In a telescopic mast, leaf chains run over wheels at the top of a tube and draw out the next one. Please design that wheel.

Datum is its middle plane. The chain is 11 mm wide and 12.1 mm high, and its two strands must hang 106 mm apart between centre lines. It pulls with up to 2.6 kN on each strand.

The wheel turns on a sealed ball bearing, 35 × 62 × 14 mm, centred on the datum. The bearing has to stay in place in both directions without glue. Room along the axle is uneven: 9 mm on one side of the datum, 26 mm on the other. The bearing's inner ring is held by the axle.

Movement is slow, in dusty air. 240 wheels a year.

The chain's height and strand distance set the groove's floor at 106 - 12.1 = 93.9 mm. A floor of 96 mm would hang the strands 96 + 12.1 = 108.1 mm apart, 2.1 mm too far. The groove is 12 mm wide, 1 mm more than the chain, between flanges of 2 mm that rise to 108 mm. The rim is thus 16 mm wide and stays 1 mm inside the tight side's limit.

The bearing must be held both ways, but only one side has room. There a boss, 74 mm outside, reaches 12 mm from the middle and takes a circlip in a 65 mm groove. On the tight side a lip 1 mm thick, with a 57 mm hole, is the stop. The chain pulls across the axle, so that lip only locates. The seat is 0.01 mm tight.

Two strands load the wheel with 5.2 kN, which the chain also presses into the groove. C45 stands that wear better than mild steel. Everything is round, so it is turned from bar.

The part in build123d (millimetres):

```python
"""Sheave. Its bearing lies between a lip and the circlip in its boss."""

from build123d import *

BEARINGS = {"6007": (35, 62, 14), "6205": (25, 52, 15), "3206": (30, 62, 23.8), "6804": (20, 32, 7), "6808": (40, 52, 7)}
SEAT = 0.01
LEAD_IN = 0.5
SHEAVE_D = 93.9  # the strands' distance, 106, less the chain's height, 12.1
SHEAVE_RIM = 108
SHEAVE_W = 16
CHAIN_D = 10
SHEAVE_CLIP = (65, 2.15, 54, 2, 14)
CLIP_LAND = 5
SHEAVE_BOSS = 74
ABOVE = (Align.CENTER, Align.CENTER, Align.MIN)


def outline(points, radii=0, plane=Plane.XY):
    """A polygon; radii rounds all of its corners, or {index: radius} some."""
    with BuildSketch() as sketch:
        Polygon(*points, align=None)
        for index, r in (radii if isinstance(radii, dict) else dict.fromkeys(range(len(points)), radii)).items():
            if r:
                fillet(sketch.vertices().sort_by_distance((*points[index], 0))[0], r)
    face = sketch.face()
    return plane * (face if face.normal_at().Z > 0 else -face)


def turned(*points, lead=LEAD_IN, radii=None):
    """Half the section of a round piece from (diameter, z) points; square outside corners get their lead-in."""
    corners = [Vector(d / 2, z) for d, z in points]
    sense = sum(a.cross(b).Z for a, b in zip(corners, corners[1:] + corners[:1]))
    result, rounds = [], {}
    for k, here in enumerate(corners):
        back, ahead = corners[k - 1] - here, corners[(k + 1) % len(corners)] - here
        if radii and k in radii:
            rounds[len(result)] = radii[k]
        elif lead and here.X > 0 and abs(back.dot(ahead)) < 1e-6 and ahead.cross(back).Z * sense > 0 and min(back.length, ahead.length) > 2.5 * lead:
            result += [here + back.normalized() * lead, here + ahead.normalized() * lead]
            continue
        result.append(here)
    return outline([(p.X, p.Y) for p in result], rounds, Plane.XZ)


def stub(place, d, length, mode=Mode.ADD):
    with Locations(place):
        Cylinder(d / 2, length, align=ABOVE, mode=mode)


grooved = True

_, d, width = BEARINGS["6007"]
side, groove, end = SHEAVE_W / 2, CHAIN_D / 2 + 1, width / 2 + CLIP_LAND
with BuildPart() as sheave:
    revolve(turned((d - 5, -side), (SHEAVE_RIM, -side), (SHEAVE_RIM, -groove), (SHEAVE_D, -groove), (SHEAVE_D, groove), (SHEAVE_RIM, groove), (SHEAVE_RIM, side),
                   (SHEAVE_BOSS, side), (SHEAVE_BOSS, end), (d - SEAT, end), (d - SEAT, -width / 2), (d - 5, -width / 2), lead=0), Axis.Z)
    if grooved:
        stub(Pos(0, 0, width / 2), *SHEAVE_CLIP[:2], Mode.SUBTRACT)

result = sheave.part
```
